This plate closes one side of a rope hoist and carries drum, reducer and motor. Datum: housing centre, x rearward, y up.

Housing face: x -135 to 125, y ±147, with a front ear to y 195. M8 threads at (96,±118), (-96,-118), (-107,108), (-120,180); 6 mm dowels, 6 proud, at (-128,-22), (-128,120).

Outside: reducer mount, 140 pilot at (-12,45), six M8 on 160; fan, 76 opening at (-45,-98), M4 at ±35.75; resistor carrier, M5 at (24,-93), (24,-63); cover, 250 x 294, R60, 3 thick, narrowing by 0.3 a side over its first 18, with an M4 screw mid-side, 7 from its edge.

Inside: limit unit, M4 at (88,-9), (73,-30), lead between them; rope holders' 10 mm ends at (-87,-30), (84,90). Cable bushes, 30 mm, at (88,-86), (53,-112).

Rope pull 3.0 kN, up to 110 mm inboard; torque 256 N m. Dusty hall. 150 a year.

The drum hangs on this plate alone, so its seat must be stiff. I use 20 mm of 6061, laser-cut and then milled.

The rope's pull acts up to 130 mm from the outer face, which makes 0.39 kN m. Six M8 screws on an 80 mm radius take 0.39 / (3 x 0.08) = 1.6 kN each, and the full 20 mm is there for their threads. The 140 mm pilot hole centres the reducer mount.

Outside the cover's line the plate is milled down to 6 mm. What stays is a spigot of 243 x 287 mm, 14 mm high, that fits inside the cover with 0.5 mm of play a side at the cover's edge. As the cover narrows, 0.27 mm is left at the spigot's top. The cover's four M4 screws go into its edges.

The ear and both dowels lie on the 6 mm rim. Blind holes, 10.2 mm wide and 7 mm deep, hold the rope holders' ends, so these need no screws.

The model, in FreeCAD:

```python
"""Motor plate. z = 0 is its face on the housing, and its outside is toward -z; x and y run from the housing's centre."""

import math
import FreeCAD as App
import Part
from FreeCAD import Vector

BUSH_HOLE = 30
HOIST_FRONT = 135
HOIST_W = 250
HOIST_H = 294
HOIST_R = 60
EAR_TOP = 195
EAR_KNEE = -70
EAR_FOOT = 45
PLATE_T, PLATE_RIM, COVER_WALL, COVER_PLAY = 20, 6, 3, 0.5
COVER_SCREW_Z = 7
RING_SCREWS = [(96, 118), (96, -118), (-96, -118), (-107, 108)]
EAR_SCREW = (-120, 180)
DOWELS = [(-128, -22), (-128, 120)]
DOWEL_D = 6
MOTOR_WAY = (88, -86)
ENCODER_WAY = (53, -112)
DRUM_AT = (-12, 45)
MOUNT_PILOT = 140
MOUNT_CIRCLE = 160
MOUNT_SCREWS = 6
HOLDER_PIN = 10
HOLDER_SEAT = 7
HOLDER_R = 105.5
HOLDER_ANGLES = (-135, 25)
LIMIT_R, LIMIT_ANGLE, SWITCH_SPAN, SWITCH_LEAD = 113, -35, 26, 8
FAN_AT = (-45, -98)
FAN_HOLE = 76
FAN_FEET = [(u, v) for u in (-35.75, 35.75) for v in (-35.75, 35.75)]
FOOT_SCREW = 22
CARRIER_AT = (2, -78)
CARRIER_SCREWS = [(FOOT_SCREW, y) for y in (-15, 15)]
DOWN = Vector(0, 0, -1)
PITCH = {3: 0.5, 4: 0.7, 5: 0.8, 6: 1, 8: 1.25, 10: 1.5, 12: 1.75, 16: 2, 20: 2.5, 24: 3}


def polar(r, angle):
    return r * math.cos(math.radians(angle)), r * math.sin(math.radians(angle))


def circle_of(d, count):
    return [polar(d / 2, 360 * k / count) for k in range(count)]


def on(centre, spots):
    return [(centre[0] + u, centre[1] + v) for u, v in spots]


def outline(*corners):
    """A face at z = 0 through corners (x, y, radius), each rounded."""
    points = [Vector(x, y, 0) for x, y, r in corners]
    arcs = []
    for k, (x, y, r) in enumerate(corners):
        here = points[k]
        back = (points[k - 1] - here).normalize()
        ahead = (points[(k + 1) % len(points)] - here).normalize()
        half = back.getAngle(ahead) / 2
        leg = r / math.tan(half)
        crown = here + (back + ahead).normalize() * (r / math.sin(half) - r)
        arcs.append((here + back * leg, crown, here + ahead * leg))
    edges = []
    for arc, following in zip(arcs, arcs[1:] + arcs[:1]):
        edges.append(Part.Arc(*arc).toShape())
        edges.append(Part.makeLine(arc[2], following[0]))
    return Part.Face(Part.Wire(edges))


def bore(d, deep, at, way=DOWN):
    """A hole's cylinder from a point, down unless another way is given."""
    return Part.makeCylinder(d / 2, deep, at, way)


def drilled(d, deep, at):
    """A blind hole down from a point, with its drill's point."""
    tip = Part.makeCone(d / 2, 0, 0.3 * d, at + DOWN * deep, DOWN)
    return bore(d, deep, at).fuse(tip)


def housing_outline():
    x, y, front = HOIST_W / 2, HOIST_H / 2, -HOIST_FRONT
    return outline((front, -y, 35), (x, -y, HOIST_R), (x, y, HOIST_R), (EAR_FOOT, y, 50),
                   (EAR_KNEE, EAR_TOP, 35), (front, EAR_TOP, 14))


def cover_section(inset):
    x, y, r = HOIST_W / 2 - inset, HOIST_H / 2 - inset, HOIST_R - inset
    return outline((-x, -y, r), (x, -y, r), (x, y, r), (-x, y, r))


def cover_screw_seats(z, inset):
    """The point and the inward direction of each cover screw."""
    return [(Vector(u * (HOIST_W / 2 - inset), v * (HOIST_H / 2 - inset), z), Vector(-u, -v, 0))
            for u, v in ((1, 0), (-1, 0), (0, 1), (0, -1))]


def switch_holes(at, turn):
    return on(at, [polar(s * SWITCH_SPAN / 2, turn) for s in (-1, 1)])


SPIGOT_INSET = COVER_WALL + COVER_PLAY
HOLDERS = on(DRUM_AT, [polar(HOLDER_R, a) for a in HOLDER_ANGLES])
LIMIT_AT = on(DRUM_AT, [polar(LIMIT_R, LIMIT_ANGLE)])[0]
LIMIT_SCREWS = switch_holes(LIMIT_AT, LIMIT_ANGLE + 90)
MOUNT_SPOTS = on(DRUM_AT, circle_of(MOUNT_CIRCLE, MOUNT_SCREWS))
PLATE_HOLES = [(9, [*RING_SCREWS, EAR_SCREW]), (BUSH_HOLE, [MOTOR_WAY, ENCODER_WAY])]
MOTOR_PLATE_THREADS = [(8, MOUNT_SPOTS), (5, on(CARRIER_AT, CARRIER_SCREWS)), (4, on(FAN_AT, FAN_FEET))]
MOTOR_PLATE_DRILLED = [(4.5, LIMIT_SCREWS), (SWITCH_LEAD, [LIMIT_AT])]
holes = [(MOUNT_PILOT, [DRUM_AT]), (FAN_HOLE, [FAN_AT]), *MOTOR_PLATE_THREADS, *MOTOR_PLATE_DRILLED]

plate = housing_outline().extrude(DOWN * PLATE_RIM)
plate = plate.fuse(cover_section(SPIGOT_INSET).extrude(DOWN * PLATE_T)).removeSplitter()

for d, spots in PLATE_HOLES + holes + [(DOWEL_D, DOWELS)]:
    for x, y in spots:
        plate = plate.cut(bore(d, PLATE_T, Vector(x, y, 0)))

for x, y in HOLDERS:
    plate = plate.cut(drilled(HOLDER_PIN + 0.2, HOLDER_SEAT, Vector(x, y, 0)))

# blind threads, each with its core hole three pitches deeper
thread, deep = 4, 10
pitch = PITCH[thread]
for at, inward in cover_screw_seats(-(PLATE_RIM + COVER_SCREW_Z), SPIGOT_INSET):
    plate = plate.cut(bore(thread, deep, at, inward))
    plate = plate.cut(bore(round(thread - pitch, 1), deep + 3 * pitch, at, inward))

result = plate
Part.show(result)
```
